- Purpose: the chalk-writing face of one side of a pavement sign, fixed to the back of a timber frame.
- Datum: middle of the panel's top edge, level with the frame's top.
- Frame: 620 mm wide; opening 532 mm wide, from 40 to 702 mm down; bottom rail ends at 746 mm.
- Panel screws, 3.5 mm with 7 mm 90° heads: 295 mm either side at 373, 630 and 734 mm down; 40 mm either side at 20 mm; 82 and 246 mm either side at 724 mm.
- Hinge flaps lie on the back. Their 4 mm screws pass through at 115, 175, 235 and 295 mm either side, 18 mm down.
- Folded, another panel's back lies 8 mm away at the top edge, and the two lower edges can meet.
- A hand writes with 20 N; give 1 mm at most.
- Mass 2.7 to 4.3 kg, as ballast.
- Rain and daily wet wiping for three years, no repainting.
- Quantity: 4,000 yearly.

Ballast and weather settle the material together. Plywood 6 mm thick would weigh only 1.6 kg and need paint. Compact phenolic laminate with a chalkboard face weighs 3.8 kg at the same thickness and needs neither paint nor sealed edges. The plate formula gives 0.4 mm with all edges held; to be tested.

The panel is 610 × 746 mm. That covers the frame down to the bottom rail's lower edge and stops 5 mm inside the frame's outer sides. Eight come out of a 3050 × 1300 mm sheet.

A router trims and drills it. All holes are 4.5 mm, so the screw threads pass freely and pull the panel down onto the timber. The twelve panel-screw holes are countersunk to 7 mm on the back, which keeps the heads flush when the sign is folded. The eight hinge holes stay plain, because the flaps seat those heads. The side holes are 10 mm from the edge.

CAD program (OpenSCAD, mm):

```openscad
// Panel. Lies back upward, with the origin at the middle of the back's top edge.

$fn = 96;

TOP_RAIL_W = 40;
BOTTOM_RAIL_W = 44;
PANEL_W = 610;
PANEL_H = 746;
PANEL_T = 6;
TOP_RAIL_Z = -TOP_RAIL_W / 2;
BOTTOM_RAIL_Z = -PANEL_H + BOTTOM_RAIL_W / 2;
HEAD_D = 7;
CLEAR_D = 4.5;
LEG_SCREW_Y = 295;
LEG_SCREW_ZS = [-373, -630, -734];  // into the frame's legs, alike on both sides
BOTTOM_SCREW_YS = [for (i = [0:3]) 164 * (i - 1.5)];
TOP_SCREW_YS = [-40, 40];  // between the hinges
HINGE_HOLES = 4;
HINGE_HOLE_PITCH = 60;
HINGE_HOLE_Z = -18;
HINGE_SCREW_YS = [for (side = [-1, 1], i = [0:HINGE_HOLES - 1]) side * (LEG_SCREW_Y - i * HINGE_HOLE_PITCH)];
PANEL_SCREWS = concat(
    [for (side = [-1, 1], z = LEG_SCREW_ZS) [side * LEG_SCREW_Y, z]],
    [for (y = TOP_SCREW_YS) [y, TOP_RAIL_Z]],
    [for (y = BOTTOM_SCREW_YS) [y, BOTTOM_RAIL_Z]]
);
HINGE_SCREWS = [for (y = HINGE_SCREW_YS) [y, HINGE_HOLE_Z]];
eps = 0.01;

module hole() {
    translate([0, 0, -PANEL_T - eps])
        cylinder(h = PANEL_T + 2 * eps, d = CLEAR_D);
}

// 90 degree countersink
module csk_hole() {
    hole();
    translate([0, 0, -HEAD_D / 2])
        cylinder(h = HEAD_D / 2 + eps, r1 = 0, r2 = HEAD_D / 2 + eps);
}

difference() {
    translate([-PANEL_W / 2, -PANEL_H, -PANEL_T])
        cube([PANEL_W, PANEL_H, PANEL_T]);
    for (p = PANEL_SCREWS)
        translate(p) csk_hole();
    for (p = HINGE_SCREWS)
        translate(p) hole();
}
```
